The rear housing of an underwater gripper holds a gearmotor, 28 mm in diameter and 105 long, in oil kept at sea pressure. It spans 262 mm between the shoulders of a rear cap and a front bulkhead. Both enter it by 24 mm: 37.5 mm in diameter for the first 10.5, then 35 mm, with an O-ring 18 mm in; each has three M3 threads, 6 mm from the shoulder. Clamps of 42.4 mm bore and 20 mm width grip the outside, centred 194 and 237 mm from the rear end, and an open cradle of the same bore supports it at 40 mm. A 12 kg load at the jaws bends the housing with 43 N m at the front clamp. Sea water outside, 15 a year.

Since the oil takes up the sea's pressure, the wall needn't resist depth. It has to fit the clamps, carry 43 N m and leave metal for the end seats.

Pipe of 1 1/4 inch suits the clamps. Schedule 40 has a bore of about 35 mm, so a 35 mm seal seat couldn't be cut in it. Schedule 80 has 32.5 mm, which leaves stock for the seats and still clears the 28 mm motor. I take it in 6061, anodised, and bore both ends on the lathe.

Each end opens at 37.5 mm and narrows over a 3.5 mm ramp to the 35 mm seat. The O-ring thus passes the screw holes free and is squeezed only beyond them. Three countersunk M3 holes lie 6 mm from each end. The wall there is 2.45 mm and the countersink 2 mm deep, so the heads don't stand proud. At this thinnest ring the bending stress is about 15 MPa, before the screw holes are counted.

The model, in build123d:

```python
"""Gripper tube. z runs forward from the rear cap's outer face, so the tube's own rear end lies at z = 8."""

from collections import namedtuple
from functools import cache
from math import cos, radians, sin
from build123d import *

GRIP_R = 21.2
GRIP_BORE_R = 17.5
GRIP_CAP_L, GRIP_COLLAR, GRIP_SPIGOT, GRIP_SCREW = 8, (270, 274), 24, 6
GRIP_MOUTH_R, GRIP_MOUTH, GRIP_RAMP = 18.75, 10.5, 3.5
Bore = namedtuple("Bore", "at along d depth sink flat ream tap pitch thread", defaults=(0, False, False, 0, 0, 0))


def polar(r, angle, z=0):
    return Vector(r * cos(radians(angle)), r * sin(radians(angle)), z)


def radial(r, angle, z):
    """Mouth and direction of a hole that points at the z axis."""
    return polar(r, angle, z), polar(-1, angle)


def facing(at, way):
    return Plane(Vector(at), z_dir=Vector(way)).location


def outline(*points, plane=Plane.XY):
    """A closed sketch; a third number rounds that corner."""
    with BuildSketch(plane) as sketch:
        Polygon(*[p[:2] for p in points], align=None)
        for p in (p for p in points if len(p) == 3):
            fillet(sketch.vertices().sort_by_distance((p[0], p[1], 0))[0], p[2])
    return sketch.sketch


def half_section(*points):
    return outline(*points, plane=Plane.XZ)


@cache
def hole_room(d, depth, sink, flat, tap, thread):
    mouth = (tap or d) / 2
    top = [(sink / 2, -0.2), (sink / 2, 0), (mouth, sink / 2 - mouth)] if sink else [(mouth, -0.2)]
    step = [(mouth, thread), (d / 2, thread)] if tap else []
    foot = [(d / 2, depth)] if depth > thread else []
    with BuildPart() as room:
        revolve(half_section((0, -0.2), *top, *step, *foot, (0, depth + (0 if flat else 0.3 * d))), Axis.Z)
    return room.part


def holes(bores):
    return [facing(h.at, h.along) * hole_room(h.d, h.depth, h.sink, h.flat, h.tap, h.thread) for h in bores]


GRIP_SCREW_ANGLES = (90, 210, 330)
GRIP_TUBE_HOLES = [Bore(*radial(GRIP_R, a, z), 3.2, 5, 7.2) for z in (GRIP_CAP_L + GRIP_SCREW, GRIP_COLLAR[0] - GRIP_SCREW) for a in GRIP_SCREW_ANGLES]
GRIP_PIPE_BORE_R = 16.25


def grip_mouth(end, way):
    """The profile from the seal bore out to a mouth at that end; way points inward."""
    return (GRIP_BORE_R, end + way * (GRIP_MOUTH + GRIP_RAMP)), (GRIP_MOUTH_R, end + way * GRIP_MOUTH), (GRIP_MOUTH_R, end + way * 0.8), (GRIP_MOUTH_R + 0.4, end)


@cache
def make_gripper_tube():
    a, b, r = GRIP_CAP_L, GRIP_COLLAR[0], GRIP_BORE_R
    with BuildPart() as tube:
        revolve(half_section((GRIP_R, a), (GRIP_R, b), *grip_mouth(b, -1)[::-1], (r, b - GRIP_SPIGOT - 1), (GRIP_PIPE_BORE_R, b - GRIP_SPIGOT - 3),
                             (GRIP_PIPE_BORE_R, a + GRIP_SPIGOT + 3), (r, a + GRIP_SPIGOT + 1), *grip_mouth(a, 1)), Axis.Z)
        add(holes(GRIP_TUBE_HOLES), mode=Mode.SUBTRACT)
    return tube.part


result = make_gripper_tube()
```
